An oil distributor, a steel block of about 15 kg with its pipe, has to stand on the outside of the grab's five-sided body, at one corner.

From the body's axis: the two faces that form the corner are at 230 mm, and their normals lie 36° either side of the line through the corner. A weld seam fills the corner itself, flat between the edges of the two plates, which are 276 mm out and about 12 mm to each side of that line; keep off it. The block's foot is 70 x 70 mm, centred 317 mm out. From that centre, it has four M12 threads, 26 mm deep, at 23 mm both ways, and two 10 mm dowels at 24 mm inward and outward, standing 12 mm proud.

The grab is dropped and knocked about all day. The block goes on and off from outside, with screws from below. One per grab, 30 a year.

The load is small but comes in knocks, so I want a stiff shelf with a long seam on both faces. A flat plate of 25 mm S355 gives that without ribs. It is laser cut and welded to the body. On top, the 8 mm fillets stop 20 mm to each side of the corner's line, where the block's foot is 9.9 mm from the faces: further in, it comes as close as 6 mm to the plates' edges and would stand on the weld. That leaves 49 mm of top fillet on each face.

Its inner edge is a vee that lies on both faces. At the corner the vee is cut off 8 mm outside the plates' edges, clear of the seam there. It is 120 mm wide at the body and narrows to the block's 70 mm at its outer end, 365 mm from the axis.

M12 x 50 screws with 2.5 mm washers pass through the plate and reach 22.5 mm into the block. Their holes are 13.5 mm. The dowels fit 10.2 mm holes, so if a knock makes the block slip, they stop it before the screws' shanks touch. All six holes are drilled in a jig, to match the block.

The part in OpenSCAD (millimetres):

```openscad
// Open bracket.

$fn = 96;

TINES = 5;
PITCH = 360 / TINES;
DOUBLER_LAND = 8;
CORE_R = 230;                   // five-sided core, over its faces
CORE_T = 20;
SCREW_HOLE = 13.5;
OPEN_BLOCK = [70, 70, 388];     // size
OPEN_BLOCK_AT = [317, 1390];    // radius of its middle, height of its foot
OPEN_SCREWS = [23, 23];
OPEN_DOWELS = [[-24, 0], [24, 0]];
DOWEL_HOLE = 10.2;
BRACKET_T = 25;
OPEN_BRACKET = [365, 60];
eps = 0.1;

// A point turned anticlockwise about the origin.
function turned(point, angle) = [
    point[0] * cos(angle) - point[1] * sin(angle),
    point[0] * sin(angle) + point[1] * cos(angle)
];

CORE_W = round(2 * (CORE_R - CORE_T) * tan(PITCH / 2));

function corners_of(x, y) = [for (u = [-1, 1], v = [-1, 1]) [u * x, v * y]];

// A point by the core's face on the +y side of the corner: x out from the core's axis,
// y along the face from its middle toward the corner.
function beside_core(y, x = CORE_R) = turned([x, -y], PITCH / 2);

// Symmetric about x, and counted from the middle of its distributor.
module bracket_outline(left, middle) {
    points = [for (p = left) [p[0] - middle, p[1]]];
    polygon(concat(
        points,
        [for (i = [len(points) - 1 : -1 : 0]) [points[i][0], -points[i][1]]]
    ));
}

// Notched to lie on both faces of the core's corner, clear of its weld.
module open_bracket_outline() {
    reach = OPEN_BRACKET[0];
    half = OPEN_BRACKET[1];
    edge = beside_core(CORE_W / 2);
    toe = [edge[0] - (half - edge[1]) * tan(PITCH / 2), half];
    clear = [edge[0] + DOUBLER_LAND, edge[1] / 2];
    bracket_outline([[reach, OPEN_BLOCK[1] / 2], toe, edge, clear], OPEN_BLOCK_AT[0]);
}

module hole(d) {
    translate([0, 0, -eps])
        cylinder(d = d, h = BRACKET_T + 2 * eps);
}

difference() {
    linear_extrude(height = BRACKET_T)
        open_bracket_outline();
    for (p = corners_of(OPEN_SCREWS[0], OPEN_SCREWS[1]))
        translate(p) hole(SCREW_HOLE);
    for (p = OPEN_DOWELS)
        translate(p) hole(DOWEL_HOLE);
}
```
